Under a quadcopter's body run two rails that carry camera, battery and legs. They hang at four points, each in a rubber ring. This part holds one ring under the body plate.

- Datum: the rail's axis. The plate's underside is 22.5 mm above it.
- The plate has two 2.8 mm holes, 9 mm apart across the rail. M2.5 screws come down through them and reach 3.8 mm below the plate.
- The ring has a groove 15.6 mm in diameter and 3.6 mm wide, between a 19.5 mm flange and an 18 mm bead. It is pushed in along the rail's direction.
- A lopsided landing pushes up with 47 N or pulls down with 30 N; payload pulls down with 16 N.
- Parts that slide on the rail stop against the ring, 3.4 mm from its middle on either side, and reach up to 16.5 mm above the rail's axis.
- 16,000 a year, and owners may undo the screws often.

The ring's groove sets the lower end: an eye with a 15.6 mm bore, 3.6 mm thick. Its outside is 22 mm, so both the flange and the bead have a face to rest on. The landing's pull and the payload's can come together: 30 + 16 = 46 N. Beside the bore the section is 2 × 3.2 × 3.6 = 23 mm², which gives 2.0 MPa. Bending of the eye counts for more. Taken as a free ring of 9.4 mm mean radius, pulled at one point, it bears 46 × 9.4 / π = 138 N·mm at the bottom; with a section modulus of 3.6 × 3.2² / 6 = 6.1 mm³ that is 22 MPa. The web and the soft rubber make it less. Moist PA6 yields at about 40 MPa, so plain PA6 will do.

Screws that are undone often call for brass inserts, and those need more than 3.6 mm of thickness. The top is therefore a head 6 mm thick and 15.5 mm wide, which leaves 1.3 mm of wall round each insert hole. The holes are 5.5 mm deep for 4 mm inserts. A tapering web joins head and eye.

It is moulded, parted on its middle plane, with 0.75° of draft both ways on the outside. One slide cores the two insert holes from the top. These holes and the bore are straight, which such short cores allow.

The model, in FreeCAD:

```python
"""Hanger. Screwed under the lower plate; the rail runs through its rubber ring."""

import math
import FreeCAD as App
import Part
from FreeCAD import Vector

DRAFT = 0.75  # degrees, on the mouldings
SLOPE = math.tan(math.radians(DRAFT))
INSERT_WALL = 0.5  # a heat-set insert is d + 1 across
GRIP = 0.04
LOWER_Z = 244.5  # underside of the lower plate
INSERT_HOLE_L = 5.5
RAIL_Z = 222
HANGER_SCREW_PITCH = 9
HANGER_R, HANGER_BORE, HANGER_T, HANGER_HEAD = 11, 15.6, 3.6, (14.5, 6, 6.7)
SIDES = (1, -1)


def insert_hole(d, depth=INSERT_HOLE_L):
    """The hole for a heat-set insert, down from z = 0. It is straight here; only one deeper than INSERT_HOLE_L would taper on."""
    seat = d / 2 + INSERT_WALL - GRIP
    hole = Part.makeCylinder(seat, INSERT_HOLE_L, Vector(0, 0, -INSERT_HOLE_L))
    if depth > INSERT_HOLE_L:
        hole = hole.fuse(Part.makeCone(seat - 0.2 - depth * SLOPE, seat - 0.2, depth, Vector(0, 0, -depth)))
    return hole


def drafted(z1, half1, z2, half2, rise):
    """A trapezoid, half1 to each side at z1 and half2 at z2, drawn out from y = 0 to -rise with draft on its four sides."""
    lean = (half2 - half1) / (z2 - z1)
    wires = []
    for y in (0, -rise):
        inset = -y * SLOPE
        side = inset * math.hypot(1, lean)
        a = half1 + lean * inset - side
        b = half2 - lean * inset - side
        low, up = z1 + inset, z2 - inset
        wires.append(Part.makePolygon([
            Vector(-a, y, low), Vector(a, y, low), Vector(b, y, up), Vector(-b, y, up), Vector(-a, y, low),
        ]))
    return Part.makeLoft(wires, True, True)


top = LOWER_Z - RAIL_Z
(width, thick, high), hole = HANGER_HEAD, insert_hole(2.5)

# the ring lies along -y, with its seam upwards inside the web
ring = Part.makeCone(HANGER_R, HANGER_R - HANGER_T / 2 * SLOPE, HANGER_T / 2)
ring.rotate(Vector(0, 0, 0), Vector(0, 1, 0), -90)
ring.rotate(Vector(0, 0, 0), Vector(0, 0, 1), 90)
web = drafted(3, HANGER_R - 0.5, top - 1, width / 2 - 0.5, HANGER_T / 2)
head = drafted(top - high, (width + 1) / 2, top, (width + 1) / 2, thick / 2)

half = ring.fuse(web).fuse(head).removeSplitter()
hanger = half.fuse(half.mirror(Vector(0, 0, 0), Vector(0, 1, 0))).removeSplitter()
hanger = hanger.cut(Part.makeCylinder(HANGER_BORE / 2, 2 * thick, Vector(0, -thick, 0), Vector(0, 1, 0)))
for s in SIDES:
    hanger = hanger.cut(hole.translated(Vector(s * HANGER_SCREW_PITCH / 2, 0, top)))

result = hanger
Part.show(result)
```
